Small gear for the motor of a flying toy, 500,000 a year. It must stay on a knurled steel shaft, 0.8 mm across, which projects 3.6 mm from the motor's face. Nothing else holds it there.

Take the motor's face as zero and measure along the shaft. The mating wheel is acetal with 21 teeth, module 0.4, 20°, profile shift −0.3. Its teeth lie between 1.3 and 3.6 mm, and its axis is 6 mm away. The ratio is 2.33:1. The motor is put in with your gear already on it, so it has to pass through a 5 mm hole in a floor that ends at 0.9 mm.

In hover it runs at 30,450 rpm with 0.65 mN·m; at the start it sees 1.6 mN·m. There is no lubrication beyond what the plastics offer.

A 2.33:1 ratio to 21 teeth means nine teeth here. With so few, a profile shift of +0.3 thickens their roots. It makes the tip circle 4.56 mm, which still passes the 5 mm hole with 0.22 mm all round.

The starting force is 1.6 / 1.8 = 0.9 N, small enough for plastic. I mould it in PA6, which runs dry against acetal and stretches over the shaft instead of splitting. The bore is 0.75 ±0.03 mm, so every piece is between 0.02 and 0.08 mm tight, and the knurl bites as well. A 0.15 mm lead-in starts it on the shaft. Over a millimetre of plastic remains between bore and tooth roots.

At 2.5 mm long, and set 1.0 mm from the motor's face, it clears the floor and meets the wheel over 2.2 mm.

The part in CadQuery (millimetres):

```python
"""Pinion. z = 0 is its outer end, 3.5 mm from the motor's face; z rises toward the motor, and the lead-in is at the motor's end, z = 2.5."""

import math
import cadquery as cq

pinion_grip = 0.05
module = 0.4
pinion_teeth = 9
shift = 0.3
addendum = 0.9
backlash = 0.12
pinion_l = 2.5
motor_shaft_d = 0.8


def polar(r, a):
    return r * math.cos(math.radians(a)), r * math.sin(math.radians(a))


def toothed(teeth, profile_shift, length):
    """An involute spur gear of 20 degrees, with a tooth on +x."""
    pitch_r, pressure = module * teeth / 2, math.radians(20)
    base_r, tip_r, root_r = pitch_r * math.cos(pressure), pitch_r + module * (addendum + profile_shift), pitch_r - module * (1.25 - profile_shift)
    thickness = module * (math.pi / 2 + 2 * profile_shift * math.tan(pressure)) - backlash / 2

    def half(r):
        angle = math.acos(min(base_r / r, 1))
        return math.degrees(thickness / (2 * pitch_r) + math.tan(pressure) - pressure - math.tan(angle) + angle)

    step = 360 / teeth
    mid_r = (base_r + tip_r) / 2
    gear = cq.Workplane("XY").moveTo(*polar(root_r, -half(root_r)))
    for a in (k * step for k in range(teeth)):
        gear = (
            gear.lineTo(*polar(base_r, a - half(base_r)))
            .threePointArc(polar(mid_r, a - half(mid_r)), polar(tip_r, a - half(tip_r)))
            .threePointArc(polar(tip_r, a), polar(tip_r, a + half(tip_r)))
            .threePointArc(polar(mid_r, a + half(mid_r)), polar(base_r, a + half(base_r)))
            .lineTo(*polar(root_r, a + half(root_r)))
            .threePointArc(polar(root_r, a + step / 2), polar(root_r, a + step - half(root_r)))
        )
    return (
        gear.close()
        .extrude(length)
        .edges("|Z")
        .filter(lambda e: math.hypot(e.Center().x, e.Center().y) < (root_r + base_r) / 2)
        .fillet(0.3 * module)
    )


bore_d = motor_shaft_d - pinion_grip

result = (
    toothed(pinion_teeth, shift, pinion_l)
    .faces(">Z")
    .workplane(origin=(0, 0, pinion_l))
    .cskHole(bore_d, bore_d + 2 * 0.15, 90)
)
```
